Below the head of a 20 mm rail, a row of 3.5 mm balls runs 9.5 mm from the middle and 10.7 mm above the rail's foot; off the rail, something must stop it falling from its steel leg, whose edge beside the balls is at (10.15, 12.4). The leg's wall stands at 9.7 mm and meets a ledge at height 6.5 mm through a 1.6 mm chamfer; the ledge runs out to a side wall at 16.5 mm. A steel strip with its top at 5.7 mm is screwed up toward this ledge by M2 screws at 13.2 mm, ±18 mm along, and carries a rubber lip 0.9 mm thick out to 10.5 mm. The rail's waist is 6.7 mm from the middle down to height 7.3, then widens at 45°. End caps stand 47 mm apart, each 0.4 mm further back inside 8.8 mm and below height 8.5 mm, and 200,000 pieces are needed a year.

There is no room for a screw beside the balls, so the retainer is held by a flange. This fills the 0.8 mm between strip and ledge over the full length, and the strip's own screws pass through it in 2.2 mm holes.

From the flange a sloping neck, about 0.8 mm thick, climbs over the rubber lip to a bar whose back lies on the leg's wall. A ball that pushes toward the rail's side presses the bar away from this wall, so only the neck and the clamped flange hold it. They are ample: the row's 13 balls weigh 2.3 g together, which bends the neck to less than 0.1 MPa.

The bar stands 0.3 mm off the rail. Its top is hollowed to 1.85 mm radius, 0.1 mm clear of the balls, and its edge leaves a slit of 3.22 mm to the steel, too narrow for a 3.5 mm ball unless it is forced.

Acetal suits the rubbing balls. The section is constant over 46.6 mm but for the screw holes, and both come free in a mould that opens up and down, so there are no undercuts. The gate is at one end, inside 8.8 mm and below height 8.5 mm, where the cap leaves 0.6 mm for its stub; elsewhere there is only 0.2 mm.

The part in FreeCAD (millimetres):

```python
"""Lower retainer. Its back lies on the leg's wall and its flange against the ledge; its neck spans the rubber lip."""

import math

import FreeCAD as App
import Part
from FreeCAD import Vector

RAIL_X, RAIL_TOP_Z, RAIL_CHAMFER = 10, 17.5, 2.8
WAIST_X, WAIST_LOW_Z = 6.7, 7.3
HEAD_Z = 13.9  # middle of the rail's head, midway between the ball rows
RAIL_GAP = 0.3
ROW_X, ROW_RISE = 9.5, 3.2
BODY_LOW_Z = 4.6
BODY_L = 47
LEG_CHAMFER = 1.6
WALL_X = 9.7
LOW_HEAD_H = 0.6
STRIP_OUT_X = 16
STRIP_T = 0.5
STRIP_Z = BODY_LOW_Z + LOW_HEAD_H + STRIP_T
BEAD_X = 10.5
BEAD_T = 0.9
BEAD_ROOM_X, BEAD_ROOM_Z = BEAD_X + 0.4, STRIP_Z + BEAD_T + 0.1
BOTTOM_SCREW_X, BOTTOM_SCREW_Y = 13.2, 18
RETAINER_R, RETAINER_PLAY, RETAINER_L, RETAINER_HOLE = 1.85, 0.1, BODY_L - 0.4, 2.2
FLANGE_T = 0.8
FLANGE_Z = STRIP_Z + FLANGE_T

BOTTOM_SCREWS = [(BOTTOM_SCREW_X, -BOTTOM_SCREW_Y), (BOTTOM_SCREW_X, BOTTOM_SCREW_Y)]


def retainer(outline, screws, length=RETAINER_L):
    """A bar between the caps; between its edge and the steel leg's it leaves a slit narrower than a ball"""
    points = [Vector(x, -length / 2, z) for x, z in outline]
    bar = Part.Face(Part.makePolygon(points + points[:1])).extrude(Vector(0, length, 0))
    cutters = [Part.makeCylinder(RETAINER_R, length + 2, Vector(ROW_X, -length / 2 - 1, HEAD_Z - ROW_RISE),
                                 Vector(0, 1, 0))]
    for x, y in screws:
        cutters.append(Part.makeCylinder(RETAINER_HOLE / 2, FLANGE_T + 2, Vector(x, y, STRIP_Z - 1)))
    return bar.cut(cutters)


top, neck, rise = HEAD_Z - ROW_RISE, LEG_CHAMFER - RETAINER_PLAY, BEAD_ROOM_Z - STRIP_Z

# the rail's waist, grown by the gap; 45 degree flanks run out from its two corners
land = RAIL_TOP_Z - RAIL_CHAMFER - HEAD_Z
corner = RAIL_GAP * math.tan(math.radians(22.5))
back_x = WAIST_X + RAIL_GAP
back_low_z = WAIST_LOW_Z + corner
back_top_z = HEAD_Z - land - (RAIL_X - WAIST_X) - corner

result = retainer([(back_x, back_low_z), (back_x + back_low_z - BEAD_ROOM_Z, BEAD_ROOM_Z),
                   (BEAD_ROOM_X - rise, BEAD_ROOM_Z), (BEAD_ROOM_X, STRIP_Z),
                   (STRIP_OUT_X, STRIP_Z), (STRIP_OUT_X, FLANGE_Z), (WALL_X + neck, FLANGE_Z),
                   (WALL_X, FLANGE_Z + neck), (WALL_X, top),
                   (back_x + top - back_top_z, top), (back_x, back_top_z)], BOTTOM_SCREWS)
Part.show(result)
```
